Between a carrier's axle beam and the sheet wall beside it we need a stiffener, two at each end of the vehicle, 100 a year.

Take x from the wall's face and heights from the ground. The wall is 3 mm thick and stands at x 0. The beam's upright cheek is at x 107. It is flat up to 781, and above that it bends over into the beam's top at 790. A 2 mm floor joins both at 667. The stiffener stands 190 mm to either side of the middle.

A stop on the wall, 70 mm further out at height 730, pushes up or down with 6 kN when the vehicle's rocking travel ends. That force has to reach the beam without bending the wall. Everything is welded and then powder coated.

The force must travel 107 mm sideways from wall to beam, so I set a plate on edge between them, welded to wall, floor and cheek.

It is 4 mm S235, laser-cut and flat. At the cheek it is 108 mm high. If the rib alone carried the stop's force as a cantilever, that section would see 6,000 N x 107 mm / 7,776 mm³ = 83 MPa, and 14 MPa of shear. The floor helps, so the real stress is lower.

Its upper edge ends at 775 on the cheek. That is below the start of the bend, so the weld lies on flat metal. From there the edge rises to 800 at the wall, where the seam is 133 mm long. The rib has no holes or folds.

CAD program (FreeCAD, mm):

```python
"""Beam rib. Here x is taken from the axle: the wall's face is at -217 and the cheek at -110. Heights are from the ground."""

import FreeCAD as App
import Part
from FreeCAD import Vector

AXLE_X = 1110  # half the wheelbase
SKIN, SHEET, WEB = 2, 3, 4  # covers, walls and webs
HALF_L = 880
WALL_X = HALF_L + 10
BEAM_Z = 665
BEAM_TOP = 790
BEAM_HALF = 110
BEAM_LOW = BEAM_Z + SKIN  # top of its floor

start = WALL_X + SHEET - AXLE_X
profile = Part.makePolygon([
    Vector(start, -WEB / 2, BEAM_LOW),
    Vector(-BEAM_HALF, -WEB / 2, BEAM_LOW),
    Vector(-BEAM_HALF, -WEB / 2, BEAM_TOP - 15),
    Vector(start, -WEB / 2, BEAM_TOP + 10),
    Vector(start, -WEB / 2, BEAM_LOW),
])
rib = Part.Face(profile).extrude(Vector(0, WEB, 0))

result = rib
Part.show(result)
```
